- Carries a sonar can and a camera housing above a flat deck, both pointing forward. One a year, in pool water.
- Datum: deck top, and the line of two M5 deck screws, 60 mm apart and centred under the housings.
- Sonar can: 72 mm across, axis 41 mm up, starting 7 mm ahead of the screw line. Cable fittings stand out of its rear face.
- Camera housing: 52 mm across, axis 114 mm up; its plain part ends 25 mm ahead of the screw line, at a wider flange.
- Both must turn and slide for aiming, then hold.
- Free room: 60 mm to port and 85 mm to starboard of the axes; from 140 mm up, a foam float leaves only 28 mm to starboard.
- Load: a hand pushing the camera with 50 N fore or aft.

Both housings are plain cylinders only between 7 and 25 mm ahead of the deck screws, so the stand is an upright 14 mm thick in that gap. It has two rings, one above the other, each slit at a lug and closed by an M5 screw. Bores 0.1 mm over size and 2 mm slits let the housings be aimed, then gripped all round. The float hangs 17 mm above the camera's lug, too low for a common hex key, so that screw goes in from below, with its nut on top.

The ring bands are 7 mm wide, thinning to 5 mm under the sonar can, where the deck is close. A foot 7 mm thick reaches 18 mm back, below the cable fittings, and takes the deck screws.

A 50 N push on the camera bends the upright beside the sonar's bore with 50 × 73 = 3,650 N mm. One 7 × 14 mm wall alone would see 16 MPa. It stands 39.5 mm to the side of the push, so 50 × 39.5 = 1,975 N mm also twists it, with 12 MPa of shear at most. Together that is equivalent to about 23 MPa, about half of what printed PA12 bears.

Printing in nylon powder makes rings, lugs and foot in one piece, with no tooling for a single stand.

The part in build123d (millimetres):

```python
"""Sensor stand.

X runs to port, Y up from the deck top, Z forward from the upright's rear face, which is 9 mm ahead of the deck screws.
BOW_DECK_Z, SONAR_Z and CAMERA_Z count from a level 152 mm below the deck top.
"""

from build123d import *

SIDES = (-1, 1)  # starboard, port
HANGING = (Align.CENTER, Align.CENTER, Align.MAX)
CLEAR = {3: 3.4, 4: 4.5, 5: 5.5, 10: 10.2}
DRILL_POINT = 0.3  # height of a 118 degree point, in diameters
BREAK = 0.5  # gap between the foot and the sonar can
DECK_T = 10
BOW_DECK_Z = 142
BOARD_R = 2
CAMERA_Z = 266
SONAR_Z = 193
CAMERA_D = 52
SONAR_D = 72
STAND_T = 14
STAND_BAND = 7
STAND_PLAY = 0.1
STAND_SLIT = 2
STAND_FOOT, STAND_FOOT_T, STAND_FOOT_W, STAND_BOLT_PITCH, STAND_BOLT_BACK = 18, 7, 80, 60, 9
STAND_LUG, STAND_LUG_H, STAND_LUG_BOLT = 20, 18, 13


def facing(point, out, across=None):
    """A place whose Z points along out."""
    return Location(Plane(origin=point, z_dir=out, x_dir=across) if across else Plane(origin=point, z_dir=out))


def sunk(places, d, depth, point=False):
    """Holes that go in at the places, flat or with a drill's point."""
    with Locations(*places):
        Cylinder(d / 2, depth, align=HANGING, mode=Mode.SUBTRACT)
        if point:
            with Locations((0, 0, -depth)):
                Cone(0, d / 2, DRILL_POINT * d, align=HANGING, mode=Mode.SUBTRACT)


STAND_BASE = BOW_DECK_Z + DECK_T
STAND_RINGS = [(SONAR_D, SONAR_Z - STAND_BASE, 1), (CAMERA_D, CAMERA_Z - STAND_BASE, -1)]  # bore, height, side of the lug
STAND_LUG_BOLTS = [(side * (d / 2 + STAND_LUG_BOLT), z) for d, z, side in STAND_RINGS]

with BuildPart() as stand:
    with BuildSketch():
        for d, z, side in STAND_RINGS:
            with Locations((0, z)):
                Circle(d / 2 + STAND_BAND)
            with Locations((side * (d + STAND_LUG) / 2, z)):
                RectangleRounded(STAND_LUG, STAND_LUG_H, BOARD_R)
        Rectangle(STAND_FOOT_W, 3 * STAND_FOOT_T, align=(Align.CENTER, Align.MIN))
        Rectangle(CAMERA_D - STAND_T, STAND_RINGS[1][1], align=(Align.CENTER, Align.MIN))
        for d, z, side in STAND_RINGS:
            with Locations((0, z)):
                Circle((d + STAND_PLAY) / 2, mode=Mode.SUBTRACT)
            with Locations((side * d, z)):
                Rectangle(2 * d, STAND_SLIT, mode=Mode.SUBTRACT)
        Rectangle(2 * SONAR_D, SONAR_D, align=(Align.CENTER, Align.MAX), mode=Mode.SUBTRACT)
    extrude(amount=STAND_T)
    with BuildSketch():
        Rectangle(STAND_FOOT_W, STAND_FOOT_T, align=(Align.CENTER, Align.MIN))
        with Locations((0, STAND_RINGS[0][1])):
            Circle(SONAR_D / 2 + BREAK, mode=Mode.SUBTRACT)
    extrude(amount=-STAND_FOOT)
    sunk([facing((s * STAND_BOLT_PITCH / 2, STAND_FOOT_T, -STAND_BOLT_BACK), (0, 1, 0)) for s in SIDES], CLEAR[5], STAND_FOOT_T)
    sunk([facing((y, z + STAND_LUG_H / 2, STAND_T / 2), (0, 1, 0)) for y, z in STAND_LUG_BOLTS], CLEAR[5], STAND_LUG_H)

result = stand.part
```
